- Crank of a small diaphragm air pump: it turns a motor's rotation into a rod's stroke of 0.7 mm to each side.
- Datum: the shaft's axis and the rod's middle plane, z = 0, with the motor on +z. Sizes in mm.
- Motor shaft: 2.0 in diameter with a flat 0.4 deep, from z = 2.0 to −3.5.
- Ball bearing in the rod's eye: 5 bore, 8 outside, 2.5 wide, centred on z = 0. Its inner ring measures 5.9 outside. The crank enters it from −z.
- Room along the axis: the motor's boss at z = 3.9, a housing rib at z = −3.8.
- Load: about 2 N across the bearing at 6,000 rpm, four hours a day.
- Enclosed and dry.
- 20,000 a year.

The load is light: 2 N at 0.7 mm is a torque of 1.4 N·mm. A small acetal moulding can carry that, with no screw or key.

- **Drive:** a D-shaped hole, 1.95 mm, is pressed on the 2.0 mm shaft, and the flats carry the torque. The hole runs the full 4.7 mm length.
- **Journal:** 5.08 mm, pressed into the bearing's 5 mm bore and set 0.7 mm off the shaft's axis. On its thin side 2.54 − 0.7 − 0.975 = 0.87 mm of wall remains. Its end tapers to start the bearing.
- **Shoulder:** 5.8 mm across, just under the inner ring's 5.9. It therefore pushes on that ring only and cannot rub on the outer ring, which does not turn with it.
- **Flange:** 7.1 mm across, at the end away from the motor. It ends 0.9 mm from the housing's rib, so a crank that creeps along the shaft is caught before it comes off.

The mould parts and is gated at the flange, which keeps both marks off the journal.

The part in build123d (millimetres):

```python
"""Eccentric. Its origin lies on the shaft, level with the rod. Its shoulder bears on the bearing's inner ring only."""

from build123d import *

UP = (Align.CENTER, Align.CENTER, Align.MIN)
SHAFT_D = 2
SHAFT_FLAT = 0.4
THROW = 0.7
CRANK_D = 5
BEARING_W = 2.5
BEARING_PRESS = 0.08


def turned(*points, rounds=()):
    """A solid about z from corners (r, z); rounds are (corner's number, radius)."""
    with BuildPart() as part:
        with BuildSketch(Plane.XZ) as profile:
            Polygon(*points, align=None)
            for k, radius in rounds:
                fillet(profile.vertices().sort_by_distance((*points[k], 0))[0], radius)
        revolve(axis=Axis.Z)
    return part.part


def flatted(d, length):
    """The motor shaft's D section, along z."""
    with BuildPart() as bar:
        Cylinder(d / 2, length, align=UP)
        split(bisect_by=Plane.YZ.offset(d / 2 - SHAFT_FLAT), keep=Keep.BOTTOM)
    return bar.part


r, shoulder = (CRANK_D + BEARING_PRESS) / 2, -BEARING_W / 2
with BuildPart() as eccentric:
    with Locations((THROW, 0, 0)):
        add(turned((0, -2.9), (r + 1, -2.9), (r + 1, -1.7), (r + 0.35, -1.7), (r + 0.35, shoulder), (r, shoulder), (r, 1.4), (r - 0.15, 1.8), (0, 1.8)))
    add(flatted(SHAFT_D - 0.05, 8).translate((0, 0, -4)), mode=Mode.SUBTRACT)

result = eccentric.part
```
